A manipulator's vertical drop arm is split so that the tool can be taken off for repair. Each half ends in one of these parts, and the two are bolted face to face.

- Each is welded to the end of a square tube, 80 × 80 × 4 mm with 8 mm outer corners.
- Five air hoses, one of 8 mm and four of 4 mm, pass through the middle in a bundle of about 15 mm.
- Fitters must be able to undo the joint from outside with ordinary keys.
- Loads on the joint: 1.7 kN of pull, 350 Nm of bending from a tilted carton and the operator's push, and 165 Nm of twist when the tool's brake holds.
- Two per machine, 240 a year.

Both halves can use the same plate: 116 mm square, 10 mm thick, laser-cut from S355.

Four M8 screws go at the corners, on a 92 mm square. There the hole's centre is about 12 mm from the tube's rounded corner, which leaves 5 mm between a 13 mm screw head and the tube for the weld. Any closer and the head would sit on the bead. The worst bending runs along the diagonal, where the screws stand 130 mm apart: 350 Nm puts 2.7 kN on one screw, plus 0.4 kN of weight, an easy load for M8.

The holes are 9 mm, and 12 mm of plate remains from their centres to the sides. The corners have a 14 mm radius, which leaves 11 mm there.

The middle opening is a 64 mm circle. The tube is 72 mm wide inside, so its whole wall stands on steel, and the hoses pass with room to spare.

CAD program (FreeCAD, mm):

```python
"""Collar flange."""

import FreeCAD as App
import Part
from FreeCAD import Vector

CLEAR = {4: 4.5, 5: 5.5, 6: 6.6, 8: 9, 10: 11, 12: 13.5, 16: 17.5, 20: 22}
DROP = 80
COLLAR, COLLAR_T, COLLAR_SCREWS = 116, 10, 92

plate = Part.makeBox(COLLAR, COLLAR, COLLAR_T, Vector(-COLLAR / 2, -COLLAR / 2, 0))
corners = [
    e
    for e in plate.Edges
    if abs(e.Vertexes[0].Z - e.Vertexes[-1].Z) > COLLAR_T / 2
]
plate = plate.makeFillet(14, corners)

holes = [Part.makeCylinder(DROP / 2 - 8, COLLAR_T + 2, Vector(0, 0, -1))]
for x in (-COLLAR_SCREWS / 2, COLLAR_SCREWS / 2):
    for y in (-COLLAR_SCREWS / 2, COLLAR_SCREWS / 2):
        holes.append(Part.makeCylinder(CLEAR[8] / 2, COLLAR_T + 2, Vector(x, y, -1)))
flange = plate.cut(holes)

result = flange
Part.show(result)
```
